This piece closes a drone's hub from above and holds six arms. Datum: hub centre, nose along +y; arms at 30°, 90° and so on.

On each arm line:
- clamp halves, 10 x 38 mm, press from below at radii 55 and 100, with M3 bolts 15 mm to each side
- their 3 mm pegs, 2.5 long, sit 4 mm (inner) and 8 mm (outer) anticlockwise of the line, and mustn't stand out on top
- an M3 deck post at radius 75

Also:
- four rubber dampers with 6 mm necks at (±21, ±35), under the flight controller
- an M8 switch at (-88, 0)

Plugs lie below at radii 17 to 38 on the arm lines; fingers must reach them from above. Several thin leads also pass through.

At full thrust an arm pushes up with 179 N at its outer clamp. Keep it light. 100 a year.

The plate has to spread six arms' loads and still let fingers in. I rout it from 3 mm phenolic laminate, which needs no tool of its own. A 2 mm sheet would let the 2.5 mm pegs stand out.

The outline is a hexagon, 240 mm across its corners before they are rounded. The corners lie on the arm lines, so there is plate beyond each outer clamp, which ends at 105 mm.

A hexagonal hatch, 67.5 mm across flats, opens over the plugs. Its corners also point along the arms, and 12 mm of plate stays between them and the inner clamps.

Elsewhere I cut 10 mm hexagonal cells at 13.5 mm pitch, with 3.5 mm ribs. Each saves about 0.36 g, and some serve as ways for the leads. No cell is cut near clamps, bolts, posts, dampers or switch. The cells' 2 mm corners suit a 4 mm cutter. M3 bolts and pegs get 3.4 mm holes.

CAD program (build123d, mm):

```python
"""Top plate."""

import math
from build123d import *

arm_bearings = [30 + 60 * k for k in range(6)]
top_r = 120
plate_corner = 6
top_t = 3
cell_pitch, cell_af, cell_corner = 13.5, 10, 2
top_field = 83
standoff_r = 75
m3_clear = 3.4
hatch_r = 39  # an opening in the top plate, under the flight controller: fingers reach the plug at each arm's root through it
switch_at = (-88, 0)
switch_hole = 8.2
clamp_stations, clamp_bolt_y = (55, 100), 15
thin_peg_y = 8
thick_peg_y = 4
controller_dampers = [(x, y) for x in (-21, 21) for y in (-35, 35)]
controller_damper = (6, 9, 1.5, 11, 6)


def turned(point, angle):
    c, s = math.cos(math.radians(angle)), math.sin(math.radians(angle))
    return (point[0] * c - point[1] * s, point[0] * s + point[1] * c)


def circle_of(r, count, start=0):
    return [turned((r, 0), start + 360 / count * k) for k in range(count)]


clamp_holes = [turned((r, y * clamp_bolt_y), a) for a in arm_bearings for r in clamp_stations for y in (-1, 1)]
standoff_holes = circle_of(standoff_r, 6, arm_bearings[0])
upper_pegs = [turned(p, a) for a in arm_bearings for p in zip(clamp_stations, (thick_peg_y, thin_peg_y))]


def cell(i, j):
    return (cell_pitch * (i + j / 2), cell_pitch * j * math.sqrt(3) / 2)


def apothem_at(point):
    return max(turned(point, a)[0] for a in range(0, 360, 60))


def honeycomb(field, *solid):
    """Cells within the field's apothem that keep clear of each (points, distance)."""
    cells = [cell(i, j) for j in range(-8, 9) for i in range(-8, 9)]
    return [c for c in cells if apothem_at(c) <= field + 1 and all(math.dist(c, p) > room for points, room in solid for p in points)]


clamp_seats = [turned((r, y), a) for a in arm_bearings for r in clamp_stations for y in (-7, 0, 7)]
top_cells = honeycomb(top_field, (standoff_holes + clamp_seats, 9.5), (clamp_holes + controller_dampers, 11.5), ([switch_at], 14))
top_cells = [c for c in top_cells if apothem_at(c) > hatch_r + cell_af / 2]


def rounded_polygon(apothem, sides, corner, rotation):
    with BuildSketch() as sketch:
        RegularPolygon(apothem, sides, major_radius=False, rotation=rotation)
        fillet(sketch.vertices(), corner)
    return sketch.sketch


def hexagon(r):
    return rounded_polygon(r * math.sqrt(3) / 2, 6, plate_corner, 30)


def cell_shape():
    return rounded_polygon(cell_af / 2, 6, cell_corner, 30)


def sheet(outline, t, holes, windows=()):
    """A flat piece: holes as (diameter, points), windows as (shape, points)."""
    with BuildPart() as part:
        with BuildSketch():
            add(outline)
            for d, points in holes:
                with Locations(*points):
                    Circle(d / 2, mode=Mode.SUBTRACT)
            for shape, points in windows:
                with Locations(*points):
                    add(shape, mode=Mode.SUBTRACT)
        extrude(amount=t)
    return part.part


holes = [(m3_clear, clamp_holes + upper_pegs + standoff_holes), (controller_damper[0], controller_dampers), (switch_hole, [switch_at])]

result = sheet(hexagon(top_r), top_t, holes, [(cell_shape(), top_cells), (hexagon(hatch_r), [(0, 0)])])
```
